- Carries a robot joint's torque, 204 N m peak, from its gear to the next link.
- z = 0 is the gear ring's face; +z points to the link.
- Gear ring: 86 mm across, sixteen clearance holes on a 77 mm circle, with M4 threads behind them from z = -10; grease inside them must stay in.
- Motor shaft's front bearing, 25 × 32 × 4 mm, at z = 1.8 to 5.8: its outer ring must be free to slide.
- Cable tube: 20 mm, s6, held from z = 6.4 to 18.4; wires leave through its 18 mm bore.
- Link's socket: mouth at z = 8, bore 98 H7, 14 mm deep; twelve countersunk M4 holes 6.5 mm from the mouth; a 5 mm pin midway between two of them.
- Rubber lip ring: sits on a 104 mm diameter, z = 6.2 to 8.
- Fixed housing: ends at z = 5, bore 110 mm.
- 1,800 a year.

Every interface but the screw holes and the notch is round and on one axis, so the part is turned from 6061-T6 bar and then drilled, and its notch is milled.

A 10.5 mm plate takes the gear's sixteen screws. At about 4 kN each, friction carries 16 × 4 × 0.12 × 38.5 = 296 N m. A 2 mm deep rim centres the gear ring, and a 0.75 mm groove inside the screws takes a 67 × 1 mm O-ring for the grease.

The spigot is 13 mm long with a 6.5 mm wall, which the M4 threads use in full. They lie 6.4 mm from the shoulder, 0.1 mm nearer than the socket's countersinks, so tightening pulls the shoulder home. The notch is 5.02 mm wide for little play on the pin.

The bearing's seat is a sliding fit with 0.6 mm free before its floor. A 27 mm hub holds the pressed tube, and its lip is chamfered for the wires.

The part in build123d (millimetres):

```python
"""Large output flange. Here z = 0 is the fixed housing's end and +z points to the gear, whose ring's face is at z = 5: the brief's z is 5 minus this one."""

import math
from types import SimpleNamespace as Sizes
from build123d import *

GAP = 3  # between a housing and the link that it turns
PLAY, SPIGOT_PLAY = 0.02, 0.006  # off the radius of a pilot, and of a coupling's g6 spigot
SEAT_PLAY = 0.012
PILOT_FLOAT = 0.6  # before the pilot bearing, whose outer ring slides in the output flange
LEAD = 0.5  # lead-in chamfer
SNAP = {17.5: (16.95, 2.3, 1.5), 14: (13.5, 2.3, 1.5), 10: (9.6, 1.75, 1.2), 8.5: (8.2, 1.75, 1.2)}  # SW snap rings by shaft radius: groove radius, width, thickness
SNAP_PLAY, SNAP_LAND = 0.05, 1.25  # of a ring in its groove, and the shaft beyond the groove
PITCH = {2.5: 0.45, 3: 0.5, 4: 0.7, 5: 0.8, 6: 1, 8: 1.25}
CLEARANCE = {2.5: 2.9, 3: 3.4, 4: 4.5, 6: 6.6, 8: 9}
WIDE = Sizes(name="Wide", r=56, bore=49, inner=42.5, spigot=13, band=12, ring=6.5, screw=4, length=12, count=12, pin=5)
NARROW = Sizes(name="Narrow", r=39, bore=33, inner=27, spigot=10, band=10, ring=5.5, screw=3, length=10, count=8, pin=4)
DRAW = 0.1  # the spigot's threads lie this much nearer its shoulder than the countersinks, so that the screws draw it home
NOTCH_PLAY = 0.02  # on the width of the pin's notch
BAND = 1
HEAD_SINK = 0.1
CORD = 1
CORD_GROOVE = (1.3, 0.75)
LARGE = Sizes(
    name="Large", r=59, top=147, rim=108, crown=12, branch_z=62, reach=75, blend=4.5, coupling=WIDE,
    cap_wall=2.5, rib_root=0.6, chamber=54.5, pocket=30, pocket_z=55, sleeve=47, hub=26, motor_floor=44,
    flange_floor=-5.5, collar=52, spline_z=(5, 15), spline_r=43, spline_circle=38.5, spline_screw=30, spline_count=16,
    gear_r=55, gear_circle=51, gear_screw=35, screw=4, count=12, mesh_r=31.5, race_r=46, race_z=(16, 36), bulkhead=39,
    spline_seal=67, bulkhead_seal=94, puller=(19.5, 3),  # bores of the grease room's O-rings; circle and size of the cam's puller threads
    shaft_bore=11, cam_seat=14, cam_end=18, flats=26, rotor_seat=19,
    bearing=(17.5, 22, 5), pilot=(12.5, 16, 4), tube_bearing=(10, 13.5, 4), seal=(17.5, 21, 4), tube=(9, 10), tube_seat=12,
    washer=(5, 0.35),  # waves and thickness: 29 N on the shaft's bearings
    stator=(26.5, 42.5), stack=(51, 71), end_turn=6, slots=18, poles=16,
    floor=75, recess=78, plate_top=85, plate_screw=12,
    brake_r=36, brake_h=15, brake_circle=32, brake_screw=(3, 16),
    motor_track=(64, 1.5, 3.6), output_track=(32, 2, 4),  # pole pairs, pole width and track spacing: iC-MU150 and iC-MU200
    bridge=(40, 48.5), bridge_circle=44.5, slot_end=20, pillar_r=44, top_pillar=20, board_r=52, notch=(43, 24), pad=(16, 40), pad_x=-21,
    centre_hole=16, bus_notch=(10.5, 15), bundle=4.5,
    rated=87, peak=204, amps=12.8, phases="UUVVWW", lead_size=18, cut=Sizes(motor=85, brake=56, encoders=38, plugs=(39, 38), wrist=(36, 26)),
)
SMALL = Sizes(
    name="Small", r=41, top=116, rim=89, crown=10, branch_z=53, reach=53, blend=2.5, coupling=NARROW,
    cap_wall=2, rib_root=0.5, chamber=37, pocket=16, pocket_z=41, sleeve=29.5, hub=16.3, motor_floor=31,
    flange_floor=-5, collar=36, spline_z=(3, 9), spline_r=25, spline_circle=22, spline_screw=20, spline_count=8,
    gear_r=35, gear_circle=32, gear_screw=25, screw=3, count=8, mesh_r=17.8, race_r=27, race_z=(12, 24), bulkhead=26.5,
    spline_seal=37, bulkhead_seal=57, puller=(11, 2.5),
    shaft_bore=6.5, cam_seat=8.5, cam_end=12, flats=15.5, rotor_seat=11,
    bearing=(10, 13.5, 4), pilot=(7.5, 10.5, 4), tube_bearing=(6, 9, 4), seal=(10, 13, 4), tube=(5, 6), tube_seat=7.5,
    washer=(3, 0.25),  # 6.5 N
    stator=(15, 25), stack=(36, 50), end_turn=3.5, slots=12, poles=10,
    floor=53, recess=54, plate_top=60, plate_screw=8,
    brake_r=24, brake_h=12, brake_circle=20.5, brake_screw=(2.5, 12),
    motor_track=(64, 1.28, 3.6), output_track=(32, 1.5, 3.6),  # iC-MU and iC-MU150
    bridge=(28.5, 36), bridge_circle=32, slot_end=15.5, pillar_r=30.5, top_pillar=15, board_r=35, notch=(30, 20), pad=(10, 28), pad_x=-14,
    centre_hole=10.5, bus_notch=(6.5, 10), bundle=2.9,
    rated=10, peak=36, amps=2.7, phases="UVW", lead_size=24, cut=Sizes(motor=66, brake=51, encoders=31, plugs=(34, 36), signals=(25, 25)),
)
LAND = 1.5  # between shaft seal and wave washer
WASHER_ROOM = 0.7
TUBE_HUB, TUBE_LIP = 3.5, 1.5  # wall and floor of the cable tube's seat in the flange
RING, READ_GAP = 2, 1.4  # encoder ring, and from it to the board: a 0.9 reader and 0.5 of air
BRIDGE_PILOT = 1.5
HEADROOM = 1.8
ROOF = 4.6
BOSS = (3.5, 3.2)
BOARD = 1.6
for j in (LARGE, SMALL):
    j.bearing_seat, j.pilot_seat = j.bearing[1] + SEAT_PLAY, j.pilot[1] + SEAT_PLAY
    j.bearing_race = j.bearing[1] - (j.bearing[1] - j.bearing[0]) / 3
    j.bearing_z, j.fixed_z = j.motor_floor - j.bearing[2], j.plate_top - j.bearing[2]
    j.washer_z = j.bearing_z - WASHER_ROOM
    j.seal_z = j.washer_z - LAND - j.seal[2]
    j.cam_z = j.spline_z[0] + 1
    j.cam_groove = j.cam_z - SNAP[j.cam_seat][2] - SNAP_PLAY
    j.pilot_z = j.cam_groove - SNAP_LAND - j.pilot[2]
    j.tube_z = j.pilot_z - PILOT_FLOAT - j.tube_seat
    j.bridge_z = j.plate_top - BRIDGE_PILOT
    j.plate_seat = j.bridge_z - j.screw - 0.2
    j.brake_top = j.plate_top + j.brake_h
    j.shaft_end = j.brake_top + 2
    j.ring_top = j.shaft_end + 0.5 + RING
    j.reader_z = j.ring_top + READ_GAP
    j.roof_z = j.reader_z + BOARD + HEADROOM
    j.board_z = j.roof_z + ROOF + BOSS[1]
    j.boss_z = j.board_z + BOARD + j.top_pillar
    j.gear_thread = j.race_z[0] + j.gear_screw - j.bulkhead + 1.5
    j.plate_thread = j.plate_screw - (j.plate_seat - j.floor) + 1.5
TOOL_PILLAR_R = 15
TOOL_STUD = 5
TOOL_THREAD = TOOL_STUD + 1.5 * PITCH[3]
UP = (Align.CENTER, Align.CENTER, Align.MIN)
DOWN = (Align.CENTER, Align.CENTER, Align.MAX)


def chamfered(corners):
    """A closed outline (r, z); a third number breaks that corner."""
    points = []
    for before, corner, after in zip(corners[-1:] + corners, corners, corners[1:] + corners[:1]):
        if len(corner) == 2:
            points.append(corner)
            continue
        for other in (before, after):
            share = corner[2] / math.dist(corner[:2], other[:2])
            points.append(tuple(a + (b - a) * share for a, b in zip(corner[:2], other[:2])))
    return points


def half_section(points, flowing=(), arcs=()):
    """The face to revolve about Z. From a point in flowing an S-curve runs on to the next, from one in arcs an arc."""
    with BuildSketch(Plane.XZ) as section:
        with BuildLine():
            for a, b in zip(points, points[1:] + points[:1]):
                if a in flowing:
                    third = (b[1] - a[1]) / 3
                    Bezier(a, (a[0], a[1] + third), (b[0], b[1] - third), b)
                elif a in arcs:
                    RadiusArc(a, b, arcs[a])
                else:
                    Line(a, b)
        make_face()
    return section.sketch


def ring_section(r0, r1, z0, z1):
    return half_section([(r0, z0), (r1, z0), (r1, z1), (r0, z1)])


def circle_of(r, count, turn=0.0, z=0.0):
    angles = [math.radians(turn + 360 * k / count) for k in range(count)]
    return [(r * math.cos(a), r * math.sin(a), z) for a in angles]


def radial(c, turn, rise=0.0):
    """Just under a coupling's band, looking out. The socket's mouth is z = 0, and it opens toward +z."""
    return Rot(0, 0, turn) * Pos(c.r - BAND - HEAD_SINK, 0, rise - c.ring) * Rot(0, 90, 0)


def screw_ring(c, rise=0.0):
    return [radial(c, 360 * (k + 0.5) / c.count, rise) for k in range(c.count)]


def tapped(places, d, depth):
    """Blind threads, down from each place, with the tap drill's run-out."""
    with Locations(*places):
        Cylinder(d / 2, depth, align=DOWN, mode=Mode.SUBTRACT)
        Cylinder((d - PITCH[d]) / 2, depth + 2 * PITCH[d], align=DOWN, mode=Mode.SUBTRACT)


def drilled(places, d, depth):
    with Locations(*places):
        Cylinder(d / 2, depth, align=DOWN, mode=Mode.SUBTRACT)


def notch_depth(c):
    return c.spigot - c.ring + c.pin / 2 + 0.5


def spigot_holes(c, mouth):
    drilled([mouth * place for place in screw_ring(c, DRAW)], c.screw, c.r - c.inner)
    with Locations(mouth * Pos((c.bore + c.inner) / 2, 0, -c.spigot)):
        Box(c.bore - c.inner + 1, c.pin + NOTCH_PLAY, notch_depth(c), align=UP, mode=Mode.SUBTRACT)


def spigot_corners(c, z, way):
    """Shoulder to bore, round a spigot that starts at z and points toward way."""
    return [(c.bore - SPIGOT_PLAY, z), (c.bore - SPIGOT_PLAY, z + way * c.spigot, LEAD), (c.inner, z + way * c.spigot)]


def spline_places(j, z):
    return circle_of(j.spline_circle, j.spline_count, 0, z)


def spline_groove(j):
    """Inner and outer radius. The O-ring lies against the outer wall, inside the ring of screws."""
    outer = j.spline_seal / 2 + CORD
    return outer - CORD_GROOVE[0], outer


def output_profile(j):
    """The tube's seat ends on a lip, whose mouth is eased for the wires."""
    c, face, rim, (bore, seat), relief = j.coupling, j.spline_z[0], j.spline_r + 3, j.tube, j.cam_seat + 3
    mouth, pilot_floor, pilot_top = j.tube_z - TUBE_LIP, j.pilot_z - PILOT_FLOAT, j.pilot_z + j.pilot[2]
    return chamfered([
        (bore, mouth, 1), (bore, j.tube_z), (seat, j.tube_z), (seat, pilot_floor, 0.3),
        (j.pilot_seat, pilot_floor), (j.pilot_seat, pilot_top, LEAD), (relief, pilot_top), (relief, face), (j.spline_r + PLAY, face), (j.spline_r + PLAY, face + 2, LEAD),
        (rim, face + 2, LEAD), (rim, -0.5), (j.collar, -0.5, LEAD), (j.collar, -GAP), *spigot_corners(c, -GAP, -1), (c.inner, j.flange_floor),
        (seat + TUBE_HUB, j.flange_floor), (seat + TUBE_HUB, mouth),
    ])


def tool_pillar_places(z):
    return circle_of(TOOL_PILLAR_R, 3, 60, z)


j = LARGE

with BuildPart() as part:
    revolve(Rot(0, 0, 180) * half_section(output_profile(j)))
    revolve(ring_section(*spline_groove(j), j.spline_z[0] - CORD_GROOVE[1], j.spline_z[0]), mode=Mode.SUBTRACT)
    drilled(spline_places(j, j.spline_z[0]), CLEARANCE[j.screw], j.spline_z[0] - j.flange_floor)
    spigot_holes(j.coupling, Pos(0, 0, -GAP))
    if j is SMALL:
        tapped([Pos(0, 0, j.flange_floor) * Rot(180, 0, 0) * Pos(p) for p in tool_pillar_places(0)], 3, TOOL_THREAD)

result = part.part
```
